Each wrist joint of a robot arm needs a hollow motor shaft that drives its reducer. Depths z run from the joint's front face.

- Reducer input: face at z 33, pilot bore Ø20, four M2.5 threads on Ø33.
- Front bearing 25 x 37 x 7 from z 40; an oil seal's lip runs on Ø25 between z 50 and 54.
- Motor rotor: bore Ø22, z 55 to 73, bonded.
- Rear bearing 20 x 32 x 7, z 79 to 86, with a 1.2 mm retaining ring behind it in a Ø19 groove.
- Brake disc: bore Ø19 with flats 17.6 apart, z 90.3 to 100.2, free to float.
- Encoder hub: bore Ø17, z 100.5 to 104, bonded.
- A Ø14 wire tube passes through without touching; it turns only with the joint's output.
- 3000 rpm; 0.83 N·m continuous, 1.4 peak, 1.2 from the brake.
- 900 a year.

Everything but the reducer goes on from the rear, so the diameters fall step by step: 25 for the front bearing, 21.9 for the rotor, 20 for the rear bearing, then brake and encoder. In front, a 39 mm collar, 3 mm thick, takes the four screws, and a short nose centres the reducer's input.

The 15 mm bore leaves 0.5 mm round the wire tube. Walls get thin, only 1 mm under the encoder, but the loads are small. At the brake's flats, 1.2 N·m over a polar modulus of about 500 mm³ is 2.4 MPa.

Two milled flats, 17.56 mm apart, drive the disc and let it slide.

The front seat runs on past its bearing and also serves the seal. That lip would wear soft steel, so I choose 42CrMo4, turned from tempered bar and induction hardened there. Both bearing seats are then ground, 0.01 mm over their bearings' bores.

The part in CadQuery (millimetres):

```python
"""Wrist rotor shaft."""

from math import hypot
import cadquery as cq

LEAD_IN = 0.5
SLIP = 0.04
TIGHT = 0.02
BOND = 0.2  # on the diameter of a bonded seat
CLEARANCE = {2.5: 2.9, 3: 3.4, 4: 4.5, 5: 5.5, 6: 6.6, 8: 9, 10: 11, 12: 13.5}

# Bearings, brake and encoders
shaft_bore = 15
nose_d = 20  # the shaft's pilot in the wave generator
collar_d = 39
collar_t = 3
collar_pcd = 33
collar_screw = 2.5
front_bearing = ("6805", 25, 37)  # number, bore, outside
rear_bearing = ("6804", 20, 32)
circlip = (19, 22.8, 1.2)  # a spiral ring without lugs in a DIN 471 groove, behind the rear bearing: groove, outside, thickness
rotor_seat = 22
brake_seat = 19
brake_flats = 17.6
encoder_seat = 17
brake_t = 14
cap_room = 22  # from the carrier to the read head

# The joint. Depths run from the housing's front face toward the cover.
spline_end = 35
iron_start = 55
iron_len = 18
coil = 4

PILOT = 2
BEARING_W = 7
CARRIER_FLOOR = 8
NOSE_LEN = 3
CIRCLIP_LAND = 4

collar = spline_end - PILOT
front_bearing_at = collar + collar_t + round(collar_screw + 1.4)
carrier_end = iron_start + iron_len + coil + 1 + CARRIER_FLOOR
read_head_at = carrier_end + cap_room


def chamfered(points):
    """A closed outline; a third number breaks that corner."""
    outline = []
    for before, corner, after in zip(points[-1:] + points[:-1], points, points[1:] + points[:1]):
        if len(corner) == 2:
            outline.append(corner)
            continue
        for other in (before, after):
            share = corner[2] / hypot(other[0] - corner[0], other[1] - corner[1])
            outline.append((corner[0] + (other[0] - corner[0]) * share, corner[1] + (other[1] - corner[1]) * share))
    return outline


# the two bearing seats are ground to k5
front = (front_bearing[1] + TIGHT / 2) / 2
rear = (rear_bearing[1] + TIGHT / 2) / 2
nose = (nose_d - SLIP) / 2
shoulder = front_bearing[1] / 2 + 1.5
rotor = (rotor_seat - BOND / 2) / 2
brake = (brake_seat - SLIP) / 2
encoder = (encoder_seat - SLIP) / 2
groove, groove_end = circlip[0] / 2, carrier_end + circlip[2] + 0.1
land_end = carrier_end + CIRCLIP_LAND
brake_end, end = carrier_end + brake_t + 0.5, read_head_at - 4

# half section of (radius, z) points
profile = [
    (shaft_bore / 2, collar - NOSE_LEN),
    (nose, collar - NOSE_LEN, LEAD_IN),
    (nose, collar),
    (collar_d / 2, collar),
    (collar_d / 2, collar + collar_t),
    (shoulder, collar + collar_t),
    (shoulder, front_bearing_at),
    (front, front_bearing_at),
    (front, iron_start, LEAD_IN),
    (rotor, iron_start),
    (rotor, carrier_end - BEARING_W, 0.3),
    (rear, carrier_end - BEARING_W),
    (rear, carrier_end),
    (groove, carrier_end),
    (groove, groove_end),
    (rear, groove_end),
    (rear, land_end, 0.3),
    (brake, land_end),
    (brake, brake_end, 0.3),
    (encoder, brake_end),
    (encoder, end, 0.3),
    (shaft_bore / 2, end),
]
shaft = cq.Workplane("XZ").polyline(chamfered(profile)).close().revolve(360, (0, 0), (0, 1))

# two flats drive the brake disc
flat = (brake_flats - SLIP) / 2
flats = (
    cq.Workplane("XY", origin=(0, 0, land_end))
    .rarray(1, 20 + flat, 1, 2)
    .rect(40, 20 - flat)
    .extrude(read_head_at - land_end)
)

collar_holes = (
    cq.Workplane("XY", origin=(0, 0, collar))
    .polarArray(collar_pcd / 2, 45, 360, 4)
    .circle(CLEARANCE[collar_screw] / 2)
    .extrude(collar_t)
)

result = shaft.cut(flats).cut(collar_holes)
```
